In a robot's wheel gearbox, this gear takes the motor's motion at 3:1 and passes it to the small pinion on whose spigot it is pressed. The motor pinion has nine teeth of module 0.5 (20° pressure angle, profile shift +0.4) at 9.0 mm centre distance; the spigot is knurled to 4.52 mm over its crests and is 3 mm long up to a shoulder. Taking the spigot's free end as zero, a fixed boss lies 0.2 mm below it and another gear 3.9 mm above, and a 5 mm screw head stands 10.3 mm from the axis. It runs in grease at up to 3,700 rpm and passes about 55 N mm when the robot's wheel is blocked; 6,000 a year.

The ratio asks for 27 teeth. A profile shift of -0.4 balances the pinion's +0.4, so the centre distance stays 9.0 mm. The outside is then 14.1 mm, which passes the screw head by 0.7 mm.

The width equals the 3 mm spigot, so the gear seats against the shoulder and stays 0.9 mm under its neighbour. It is a plain disc with straight teeth, which a press can form and eject in one stroke. Sintered steel therefore saves cutting 27 teeth on each of 6,000 pieces.

Only the bore is finished, reamed to 4.5 mm, because it sets both the press fit and the running truth. At 55 N mm the knurl carries 55 / 2.25 = 24 N. A 0.3 mm countersink on the shoulder side leads the bore over the crests.

The model, in build123d:

```python
"""First wheel."""

from math import acos, cos, degrees, pi, radians, sin, tan
from build123d import *

LEAD_IN = 0.3
MODULE, PRESSURE_ANGLE, BACKLASH = 0.5, 20, 0.04
FIRST_N = 27
PINION_SHIFT = 0.4
WHEEL_W = 3
SPIGOT_D = 4.5


def polar(r, angle, centre=(0, 0)):
    return centre[0] + r * cos(radians(angle)), centre[1] + r * sin(radians(angle))


def spur(teeth, shift, tip=None):
    """Involute outline with a tooth on +x; each flank is the arc through three points of its involute."""
    pitch, alpha = MODULE * teeth / 2, radians(PRESSURE_ANGLE)
    base, root, tip = pitch * cos(alpha), pitch - MODULE * (1.25 - shift), tip or pitch + MODULE * (1 + shift)
    thick = MODULE * (pi / 2 + 2 * shift * tan(alpha)) - BACKLASH

    def half(r):
        roll = acos(min(base / r, 1))
        return degrees(thick / (2 * pitch) + tan(alpha) - alpha - tan(roll) + roll)

    start = max(base, root)
    flank = (start, (start + tip) / 2, tip)
    with BuildLine() as tooth:
        for side in (-1, 1):
            ThreePointArc(*[polar(r, side * half(r)) for r in flank])
            if root < base:
                Line(polar(root, side * half(base)), polar(base, side * half(base)))
        RadiusArc(polar(tip, half(tip)), polar(tip, -half(tip)), tip)
        RadiusArc(polar(root, 360 / teeth - half(start)), polar(root, half(start)), root)
    return Face(Wire([edge.rotate(Axis.Z, 360 / teeth * k) for k in range(teeth) for edge in tooth.edges()]))


FIRST_WHEEL = (FIRST_N, -PINION_SHIFT, WHEEL_W, SPIGOT_D)  # teeth, shift, width, bore


def gear_wheel(teeth, shift, width, bore):
    outline = spur(teeth, shift)
    with BuildPart() as wheel:
        extrude(outline, width, dir=(0, 0, 1))
        with Locations((0, 0, width)):
            CounterSinkHole(bore / 2, bore / 2 + LEAD_IN, width, 90)
    return wheel.part


result = gear_wheel(*FIRST_WHEEL)
```
